The right-hand gate of an open vehicle turns in a fork that stands clear of the sloping cage pillar. This part joins fork to pillar.

All positions are from the gate's pivot.
- Fork: its flat front face is 50 mm ahead, square to the direction of travel, 40 mm wide, and reaches from 26 mm below to 16 mm above.
- Pillar: at pivot height its axis is 63 mm inboard and 110 mm ahead. Going up 757 mm, it moves 505 mm back and 127 mm inboard. A welded saddle makes it 38 mm in diameter here.
- A 100 kg guest climbing in may hang half their weight on the pivot: 500 N.
- Fork and saddle are 6061.
- Outdoors and wet, 200 needed a year.

Pillar axis and fork face are only 87 mm apart at pivot height, so a short solid rod is simpler than a fabricated bracket. It runs level, at 46.5° to the direction of travel.

The fork sets the diameter. Cut at 46.5°, a 25 mm rod spreads to 25 / cos 46.5° = 36 mm, which leaves room for a weld on the 40 mm face. A 30 mm rod would overhang it.

Strength follows. The pivot lies about 102 mm beyond the saddle along the rod, so 500 N gives 51 N·m. Over 1,534 mm³ that is 33 MPa. The pivot also lies 36 mm to one side of the rod's line, and this twist of 18 N·m adds 6 MPa of shear. Together they make 35 MPa, against 115 for welded 6061.

The other end is notched to 38 mm along the pillar's slope, which sets the rod's tilt to the pillar. The rod can still turn round the saddle and slide along it, so a jig must hold the fork in its place for welding. Saw, mitre and notch are all the work it needs.

CAD program (build123d, mm):

```python
"""Right hinge arm. The part's origin is on the pillar's axis at pivot height, not at the pivot; z runs along the rod to the fork and y points up.
Pillar and pivot are first placed in the vehicle's own axes: x right, y forward, z up from the ground."""

import math
from collections import namedtuple
from build123d import *

Drilling = namedtuple("Drilling", "at along d depth thread pitch reamed", defaults=(0, 0, False))  # thread: tapped depth
Y = Vector(0, 1, 0)
Z = Vector(0, 0, 1)
PITCH = {3: 0.5, 4: 0.7, 5: 0.8, 6: 1, 8: 1.25, 10: 1.5, 12: 1.75, 20: 2.5}
RAIL_X = 425
COWL_Y = 1128
TUBE_D = 32
HEIGHT = 2183
COPE_BACK = 6
ARM_D = 25
SADDLE_D = 38
ROOF_Z = HEIGHT - TUBE_D / 2
ROOF_SEAM_Y = 98
COWL_Z = 1410
PILLAR_X = 552
GATE_X = 590
GATE_Z = 1560
HINGE_Y = 605
FORK_BACK = 50


def pillar_line(side):
    return [Vector(side * PILLAR_X, COWL_Y, COWL_Z), Vector(side * PILLAR_X, 815, COWL_Z), Vector(side * RAIL_X, 310, ROOF_Z), Vector(side * RAIL_X, ROOF_SEAM_Y, ROOF_Z)]


def gate_arm(side):
    """The short rod from the saddle on the pillar to the gate's hinge: its plane, length, mitre and notch."""
    _, knee, top, _ = pillar_line(side)
    root, tip = knee + (top - knee) * ((GATE_Z - COWL_Z) / (ROOF_Z - COWL_Z)), Vector(side * GATE_X, HINGE_Y + FORK_BACK, GATE_Z)
    plane = Plane(root, x_dir=Z.cross(tip - root), z_dir=tip - root)
    along = plane.to_local_coords(top).normalized()
    return plane, (tip - root).length, side * (tip - root).get_angle(-Y), Drilling(along * -60, along, SADDLE_D, 120)


def drill(holes):
    """Cuts drilled, reamed and tapped holes in the part being built."""
    cutters = []
    for h in holes:
        plane = Plane(Vector(h.at), z_dir=Vector(h.along))
        core = (round(h.d - (h.pitch or PITCH[h.d]) + 0.01, 1) if h.thread else h.d) / 2
        line = [(0, 0), (h.d / 2, 0), *([(h.d / 2, h.thread), (core, h.thread)] if h.thread else []), (core, h.depth), (0, h.depth + 0.6 * core)]
        cutters.append(plane.location * Solid.revolve(Face(Wire.make_polygon([(r, 0, z) for r, z in line])), 360, Axis.Z))
    if cutters:
        add(cutters, mode=Mode.SUBTRACT)


side = 1

_, length, mitre, notch = gate_arm(side)
with BuildPart() as arm:
    with BuildSketch(Plane.XY.offset(COPE_BACK)):
        Circle(ARM_D / 2)
    extrude(amount=length + 20)
    split(bisect_by=Plane((0, 0, length), z_dir=(-math.tan(math.radians(mitre)), 0, 1)), keep=Keep.BOTTOM)
    drill([notch])

result = arm.part
```
